Background: a rocker locks a plug-in module into its cage, and this spring keeps the lock engaged. Sizes in mm from the midpoint between two pegs, on the face that the spring is clamped to; y rearwards, z up.
- Pegs 1.4 thick at x ±4.3. The clamping face rises 5 degrees to the rear. Round bosses of 2.8 diameter press the spring against it.
- Room: 12.1 wide from y -2.7 to 4.3, then 5.5 wide. At y 6 the rocker's two pivot stubs, 1.4 thick, leave only 4.1 between them; they reach 0.29 above the datum.
- The rocker's top is 0.07 below the datum at y 9.8, and it rises there by 0.3 at each release.
- Force on the rocker: at least 1.5 N at rest and at most 5 N released.
- It has to last for years of plugging at 0 to 70 °C.
- 200,000 a year.

There is plenty of length but hardly any height, so a leaf suits better than a coil. It is 301 stainless spring steel, 0.25 mm thick, from a progressive die.

A crossbar of 11.4 x 2.8 mm has a hole for each peg and is clamped by the bosses. From its middle runs a blade 3.8 mm wide, which passes the narrow room with 0.85 mm at each side, and the stubs of a centred rocker with 0.15 mm. A 5 degree bend after the root brings the blade level again, and a 15 degree toe at the end keeps the cut edge off the rocker.

The shape is as fitted; the die bends the blade 3 degrees further. Over 8.4 mm of free length the stiffness is about 4.8 N/mm, so 0.41 mm of preload gives 2 N. Release adds 0.3 mm and brings it to 3.4 N, with 3.4 × 8.4 / 0.0396 = 720 MPa, which hard 301 can take.

The part in CadQuery (millimetres):

```python
"""Latch spring. About the middle between its holes, top at z = 0; y runs along the clamping face, so all is tilted 5 degrees from the brief's axes."""

import math

import cadquery as cq

GAP = 0.05
TROUGH_SLOPE = 5
PEG_X = 4.3
PEG_D = 1.4
LEAF_T, LEAF_W, EAR_W, EAR_L = 0.25, 3.8, 11.4, 2.8
LEAF_BENDS = [(3.3, -TROUGH_SLOPE, 1), (7.9, 15, 1), (0.4, 0, 0)]  # root, blade, toe


def strip(thickness, start, runs):
    """The upper and lower points of a bent strip's edge view; each run is a straight length, then a bend's angle and inside radius."""
    x, y = start
    heading = 0
    stations = [(x, y, heading)]
    for length, angle, radius in runs:
        x += length * math.cos(heading)
        y += length * math.sin(heading)
        stations.append((x, y, heading))
        if angle:
            r = math.copysign(radius + thickness / 2, angle)
            for _ in range(2):  # the bend's middle, then its end
                turned = heading + math.radians(angle / 2)
                x += r * (math.sin(turned) - math.sin(heading))
                y -= r * (math.cos(turned) - math.cos(heading))
                heading = turned
                stations.append((x, y, heading))
    return [
        [(x - d * math.sin(h), y + d * math.cos(h)) for x, y, h in stations]
        for d in (thickness / 2, -thickness / 2)
    ]


upper, lower = strip(LEAF_T, (-EAR_L / 2, -LEAF_T / 2), LEAF_BENDS)
leaf = (
    cq.Workplane("YZ")
    .moveTo(*upper[0])
    .lineTo(*upper[1])
    .threePointArc(upper[2], upper[3])
    .lineTo(*upper[4])
    .threePointArc(upper[5], upper[6])
    .lineTo(*upper[7])
    .lineTo(*lower[7])
    .lineTo(*lower[6])
    .threePointArc(lower[5], lower[4])
    .lineTo(*lower[3])
    .threePointArc(lower[2], lower[1])
    .lineTo(*lower[0])
    .close()
    .extrude(LEAF_W / 2, both=True)
)
ears = (
    cq.Workplane("XY")
    .rect(EAR_W, EAR_L)
    .pushPoints([(-PEG_X, 0), (PEG_X, 0)])
    .circle(PEG_D / 2 + GAP)
    .extrude(-LEAF_T)
)

result = leaf.union(ears)
```
